- One of a row of guards round a small camera and lens on a robot's wrist. They take knocks from bins and hands, and leave the camera open to air.
- Datum: the camera's axis.
- Shelf: a flat face 37.5 mm below the axis. Its clearance holes for M2.5 screws lie 9 mm to each side, and the screws reach 4 mm above the face.
- Camera: 29 mm square; the lens is 28.6 mm across. Both are centred on the axis.
- The guards stand 17 mm apart, in line with a round light 72 mm across. They shouldn't stand out past it.
- Load: a push by hand on the top, taken as 100 N.
- Five per robot, so 5,000 a year.

A flat ring can be laser-cut in one pass, so the guard is 5 mm plate in 7075-T6, tumbled and anodised.

The outside is 72 mm across, flush with the light. The band is 4 mm wide, which leaves a 64 mm opening round a camera that measures at most 41 mm over its corners. At 5 mm thick and 17 mm apart, the rings leave gaps of 12 mm for air.

A push of 100 N on a plain ring of 34 mm mean radius gives 0.318 × 100 × 34 = 1,080 N mm. On a section of 5 × 4² / 6 = 13.3 mm³ that is 81 MPa, which the alloy bears easily.

The band is too thin for a thread, so the foot is a solid block, 28 mm wide and 8 mm high. Two M2.5 threads, 4.9 mm deep, enter it from below.

The model, in build123d:

```python
"""Cage ring. The camera's axis is Z, and the shelf below it lies toward -X."""

import math
from functools import cache
from build123d import *

PITCH = {2: 0.4, 2.5: 0.45, 3: 0.5, 4: 0.7, 6: 1}
CAMERA_AXIS = 148.5
SHELF_UNDER = 103
SHELF_THICK = 8
SHELF_TOP = SHELF_UNDER + SHELF_THICK
CAGE_R = 36
CAGE_BAND = 4
CAGE_THICK = 5
CAGE_FOOT = 28
CAGE_SCREW = 9


def tan(degrees):
    return math.tan(math.radians(degrees))


def frame(origin, x_dir, z_dir):
    return Plane(origin, x_dir=x_dir, z_dir=z_dir).location


def section(*corners):
    """Half section of a turned piece: corners (r, z), or (r, z, chamfer)."""
    points = []
    for before, (r, z, *cut), after in zip(corners[-1:] + corners[:-1], corners, corners[1:] + corners[:1]):
        here = Vector(r, z)
        points += [here + (Vector(*other[:2]) - here).normalized() * cut[0] for other in (before, after)] if cut else [here]
    with BuildSketch(Plane.XZ) as sketch:
        with BuildLine():
            Polyline(*points, close=True)
        make_face()
    return sketch.sketch


def drill_depth(m, thread):
    return thread + 2 * PITCH[m]


def thread_depth(m, reach):
    """Thread for a screw that reaches so far in."""
    return reach + 2 * PITCH[m]


@cache
def tapped(m, thread):
    """A blind tapped hole under z = 0."""
    core, deep = (m - PITCH[m]) / 2, drill_depth(m, thread)
    with BuildPart() as hole:
        revolve(section((0, 0), (m / 2, 0), (m / 2, -thread), (core, -thread), (core, -deep), (0, -deep - core * tan(20))), Axis.Z)
    return hole.part


KIT_SCREW = 12
CAGE_THREAD = thread_depth(2.5, KIT_SCREW - SHELF_THICK)


def cage_outline(bore_r):
    with BuildSketch() as sketch:
        Circle(CAGE_R)
        Rectangle(CAMERA_AXIS - SHELF_TOP, CAGE_FOOT, align=(Align.MAX, Align.CENTER))
        Circle(bore_r, mode=Mode.SUBTRACT)
        with Locations((SHELF_TOP - CAMERA_AXIS, 0)):
            Rectangle(8, CAGE_FOOT, align=(Align.MIN, Align.CENTER))
    return sketch.sketch


CAGE_HOLES = [frame((SHELF_TOP - CAMERA_AXIS, side * CAGE_SCREW, CAGE_THICK / 2), (0, 0, 1), (-1, 0, 0)) for side in (1, -1)]

with BuildPart() as ring:
    extrude(cage_outline(CAGE_R - CAGE_BAND), amount=CAGE_THICK)
    with Locations(CAGE_HOLES):
        add(tapped(2.5, CAGE_THREAD), mode=Mode.SUBTRACT)

result = ring.part
```
